We need the cross-beam that backs the rubber safety edge at each end of a patrol robot.

The edge is 568 long and 30 high. It sits on an aluminium rail, 528 long, held by M3 screws at 0, ±130 and ±245 from the middle; their rivet nuts need 5 mm holes. The edge's lead leaves its back at 274 from the middle, beyond the rail's end. It must run on protected, and come out at the rear 60 from the middle on the same side. Both passages take grommets for 8 mm holes.

Two arms, each 30 wide, meet the beam's top at ±94. A 500 N knock may land on the very end. Room behind the edge: 35 deep. Rain and road dirt reach it. Yearly need: 240.

A closed tube answers both demands: it is stiff in bending and it hides the lead. The edge fixes the length at 568 mm and the height at 30, so I take square tube of 30 × 30 × 1.5 in S235, which welds to the arms.

A knock on the end acts 284 − 109 = 175 mm beyond the arm's side: 500 × 175 = 88 N m. With its rounded corners the section has about 1,470 mm³, so the stress is some 60 MPa, well under the 235 MPa yield.

The work is sawing, drilling and welding in two end plates. Five 5 mm holes in the front take the rail's rivet nuts. One 8 mm hole at 274 lets the lead in, with 6 mm of metal left to the tube's end. Another in the back wall, at 60, lets it out. The grommets are ordered to suit the 1.5 mm wall.

Left open, the ends would let in rain and road dirt through 27 × 27 mm, and the lead comes in only 10 mm from one of them. So each end has a 1.5 mm steel plate, let in flush and welded all round; the weld is dressed flush too, since the rubber edge slides on over it. The lead is then drawn through from hole to hole with a wire. Water that still finds its way in leaves by a 6 mm drain hole at the middle of the underside. S235 rusts, so the beam is painted once the arms are welded on.

CAD program (build123d, mm):

```python
"""Bumper tube. x runs along it from the middle; its front face lies at z = 0 and looks to +z, and its top looks to +y."""

from math import acos, sin, tan
from build123d import *

BUMPER_L = 568
BUMPER_SQ = 30
BUMPER_WALL = 1.5
TUBE_R = 3
RAIL_SCREW_X = (-245, -130, 0, 130, 245)
EDGE_EXIT_X, EDGE_LEAD_X = 274, 60  # the edge's lead enters the tube beyond the rail's end, and leaves it behind
RAIL_NUT_D = 5
END_T, DRAIN_D = 1.5, 6  # end plates, and the drain hole in the underside
DOWN = (Align.CENTER, Align.CENTER, Align.MAX)
CUT = Mode.SUBTRACT
FLIP = Rot(180, 0, 0)


def run(points, closed=False):
    """Lines through the points; a third number rounds that corner."""
    spots, marks = [Vector(*p[:2]) for p in points], []
    for k, (p, b) in enumerate(zip(points, spots)):
        if len(p) < 3 or not p[2]:
            marks.append((b,))
            continue
        u, v = (spots[k - 1] - b).normalized(), (spots[(k + 1) % len(spots)] - b).normalized()
        half = acos(u.dot(v)) / 2
        marks.append((b + u * (p[2] / tan(half)), b + (u + v).normalized() * (p[2] / sin(half) - p[2]), b + v * (p[2] / tan(half))))
    edges = []
    for k, mark in enumerate(marks):
        if len(mark) == 3:
            edges.append(Edge.make_three_point_arc(*mark))
        if (closed or k < len(marks) - 1) and (marks[(k + 1) % len(marks)][0] - mark[-1]).length > 1e-6:
            edges.append(Edge.make_line(mark[-1], marks[(k + 1) % len(marks)][0]))
    return edges


def outline(points):
    """A closed sketch that faces +z."""
    clockwise = sum(a[0] * b[1] - a[1] * b[0] for a, b in zip(points, [*points[1:], points[0]])) < 0
    return Face(Wire(run(points[::-1] if clockwise else points, True)))


def frame(x0, y0, x1, y1, r=0):
    return outline([(x0, y0, r), (x1, y0, r), (x1, y1, r), (x0, y1, r)])


def on(where, points):
    return [(where.location if isinstance(where, Plane) else where) * Pos(*p) for p in points]


def bore(places, d, depth):
    with Locations(*places):
        Cylinder(d / 2, depth, align=DOWN, mode=CUT)


def slab(sketch, z0, z1, plane=Plane.XY, mode=Mode.ADD):
    extrude(plane.offset(z0) * sketch, z1 - z0, dir=plane.z_dir, mode=mode)


def tube_section(w, h, wall, r):
    return frame(-w / 2, -h / 2, w / 2, h / 2, r) - frame(-w / 2 + wall, -h / 2 + wall, w / 2 - wall, h / 2 - wall, max(r - wall, 0))


EDGE_GROMMETS = [Pos(EDGE_EXIT_X, 0), Pos(EDGE_LEAD_X, 0, -BUMPER_SQ) * FLIP]

with BuildPart() as tube:
    slab(Pos(-BUMPER_SQ / 2, 0) * tube_section(BUMPER_SQ, BUMPER_SQ, BUMPER_WALL, TUBE_R), -BUMPER_L / 2, BUMPER_L / 2, Plane.ZY)
    inner = BUMPER_SQ / 2 - BUMPER_WALL
    for end in (-BUMPER_L / 2, BUMPER_L / 2 - END_T):  # plates let in flush, welded all round
        slab(Pos(-BUMPER_SQ / 2, 0) * frame(-inner, -inner, inner, inner, TUBE_R - BUMPER_WALL), end, end + END_T, Plane.ZY)
    bore(on(Plane.XY, [(x, 0) for x in RAIL_SCREW_X]), RAIL_NUT_D, BUMPER_WALL)
    bore(EDGE_GROMMETS, 8, BUMPER_WALL)  # the edge's lead
    bore([Pos(0, -BUMPER_SQ / 2, -BUMPER_SQ / 2) * Rot(90, 0, 0)], DRAIN_D, BUMPER_WALL)  # drain

result = tube.part
```
